- Job: fixed housing of a small geared robot joint. Depths run rearward from the joint's mounting face; everything is concentric.
- Front: a clamp ring, 45 mm outside, lies on it at depth 2. Six M2 screws at radius 20 (0°, 60°…) reach depth 5.1. Six M2.5 link screws at radius 20.5 (30°, 90°…) need 4 mm of thread.
- Output bearing: 37 mm outside, depth 1.5 to 5.5, bonded; touch its rear face only outside 35.2 mm.
- Pressed-in ring gears: 39.6 mm at 7.1 to 16.6; 41.6 mm at 16.7 to 20.5.
- Behind them: a 41.8 mm disc to 21.7, then a 40 mm rotor to 29.4.
- Rear cap: 41.96 mm spigot from 29.8, shoulder at 34; six radial M2 countersunk screws at 31.5 (0°, 60°…), heads flush.
- Loads: 8.01 N m, 300 N across, 75 N rearward.
- Joint diameter at most 50 mm; 1,500 a year.

Everything seats on one axis, so the barrel is a single turned piece. I take 7075-T6 tube, because the front threads have thin walls: at 45 mm outside, the M2.5 threads leave about 0.75 mm on either side. A casting would need the same turning plus a die.

Behind the bearing a lip of 35.2 mm bore, 1.6 mm long, takes the 75 N. From there the bores only widen toward the rear, 39.6, 41.6 and 42 mm, so both gears and the motor go in from that end. The wall falls from 4.0 mm at the bearing to 1.5 mm round the motor.

The bearing seat is 37.02 mm, which leaves room for retaining compound. The M2.5 holes, with their drill points, end just short of depth 7.1, where the first gear seat begins. The radial countersinks leave 0.4 mm of plain hole in the 1.5 mm wall. The outside is black anodised, with the seats masked.

The part in OpenSCAD (millimetres):

```openscad
// Barrel.

$fn = 96;
eps = 0.01;

// 6706-2RS, one on each side of the output planets
OUTPUT_BEARING_OUTSIDE = 37;
OUTPUT_BEARING_WIDTH = 4;
OUTPUT_BEARING_OUTER_LAND = 35.2;
PLANET_BEARING_WIDTH = 2.5;  // open 684: a pair bears 450 N standing, twice a pin's load at peak torque
PITCH = [[1.6, 0.35], [2, 0.4], [2.5, 0.45]];
// ISO 14581
RING_SCREW_D = 2;
RING_SCREW_LENGTH = 5;
// DIN 7991
RADIAL_SCREW_CLEAR = 2.2;
RADIAL_SCREW_CONE = 4.4;
HEAD_SUNK = 0.1;
SEAM = 0.15;
EDGE = 0.2;
LEAD = 0.3;
BOND = 0.02;
OUTPUT_SEAT = OUTPUT_BEARING_OUTSIDE + BOND;
DRILL_POINT = 140;
NOSE = 0.3;  // a raised hub that touches only an inner ring
FACE2 = 2 * PLANET_BEARING_WIDTH;
FACE1 = 3.3;
DIAMETER = 45;
RING_BACK = 2;
BARREL_BACK = 34;
HOLES = 6;  // of each kind round the housing
RING_SCREW_R = 20;
MOUNT_R = 20.5;
MOUNT_ANGLE = 30;
MOUNT_THREAD = 2.5;
MOUNT_DEPTH = 4;  // wholly in the barrel
RING_THREAD_DEPTH = RING_SCREW_LENGTH + HEAD_SUNK - RING_BACK + 2 * lookup(RING_SCREW_D, PITCH);
RADIAL_AT = 31.5;
MOTOR_BORE = 42;
RING1_SEAT = 41.6;
RING2_SEAT = 39.6;
BEARING_AT = 1.5;  // front face of the output bearing, which stands 0.5 mm out of the barrel
BEARING_BACK = BEARING_AT + OUTPUT_BEARING_WIDTH;
PLANET2_AT = 7.3;
PLANET2_BACK = PLANET2_AT + FACE2;
CAGE_PLATE = PLANET2_BACK + NOSE;  // and the rear output bearing
CAGE_BACK = CAGE_PLATE + OUTPUT_BEARING_WIDTH;
RING2_AT = PLANET2_AT - 0.2;
PLANET1_AT = CAGE_BACK + NOSE;
PARTITION_AT = PLANET1_AT + FACE1 + 0.3;
RING1_AT = CAGE_BACK + 0.1;
R = DIAMETER / 2;

// A corner of (diameter, z) as a point of (radius, z).
function point(corner) = [corner[0] / 2, corner[1]];

// The point at a distance from a on the way to b.
function toward(a, b, distance) = a + (b - a) * distance / norm(b - a);

// The points of an outline of (diameter, z) or (diameter, z, chamfer).
function chamfered(corners) =
    let (n = len(corners))
    [for (k = [0 : n - 1])
        let (c = corners[k], p = point(c))
        each len(c) == 2
            ? [p]
            : [for (other = [corners[(k + n - 1) % n], corners[(k + 1) % n]])
                toward(p, point(other), c[2])]];

// How deep the full core diameter goes under a blind thread.
function drilled_depth(d, depth) = depth + 1.6 * lookup(d, PITCH);

function point_h(d) = d / 2 / tan(DRILL_POINT / 2);

// A hole of (diameter, depth) steps, up from the origin.
module stepped_hole(steps) {
    rotate_extrude()
        polygon(concat(
            [[0, -eps], [steps[0][0] / 2, -eps]],
            [for (s = steps) point(s)]
        ));
}

// A blind thread over its core hole and the drill's point.
module tapped(d, depth) {
    core = d - lookup(d, PITCH);
    floor_at = drilled_depth(d, depth);
    stepped_hole([[d, depth], [core, depth], [core, floor_at], [0, floor_at + point_h(core)]]);
}

// Copies at equal angles round the axis.
module polar(r, count, start = 0) {
    for (k = [0 : count - 1])
        rotate(start + k * 360 / count)
            translate([r, 0, 0])
                children();
}

BARREL = [
    [OUTPUT_SEAT, RING_BACK, LEAD],
    [DIAMETER, RING_BACK, SEAM],
    [DIAMETER, BARREL_BACK, SEAM],
    [MOTOR_BORE, BARREL_BACK, LEAD],
    [MOTOR_BORE, PARTITION_AT],
    [RING1_SEAT, PARTITION_AT - 2 * LEAD],
    [RING1_SEAT, RING1_AT],
    [RING2_SEAT, RING1_AT, LEAD],
    [RING2_SEAT, RING2_AT, EDGE],
    [OUTPUT_BEARING_OUTER_LAND, RING2_AT, EDGE],
    [OUTPUT_BEARING_OUTER_LAND, BEARING_BACK],
    [OUTPUT_SEAT, BEARING_BACK]
];

module barrel() {
    mouth = RADIAL_SCREW_CONE + 2 * EDGE;
    clear = RADIAL_SCREW_CLEAR;
    radial_depth = DIAMETER - MOTOR_BORE;

    difference() {
        rotate_extrude($fn = 360)
            polygon(chamfered(BARREL));

        translate([0, 0, RING_BACK]) {
            polar(RING_SCREW_R, HOLES)
                tapped(RING_SCREW_D, RING_THREAD_DEPTH);
            polar(MOUNT_R, HOLES, MOUNT_ANGLE)
                tapped(MOUNT_THREAD, MOUNT_DEPTH);
        }

        translate([0, 0, RADIAL_AT])
            polar(R + EDGE, HOLES)
                rotate([0, -90, 0])
                    stepped_hole([[mouth, 0], [clear, (mouth - clear) / 2], [clear, radial_depth], [0, radial_depth]]);
    }
}

barrel();
```
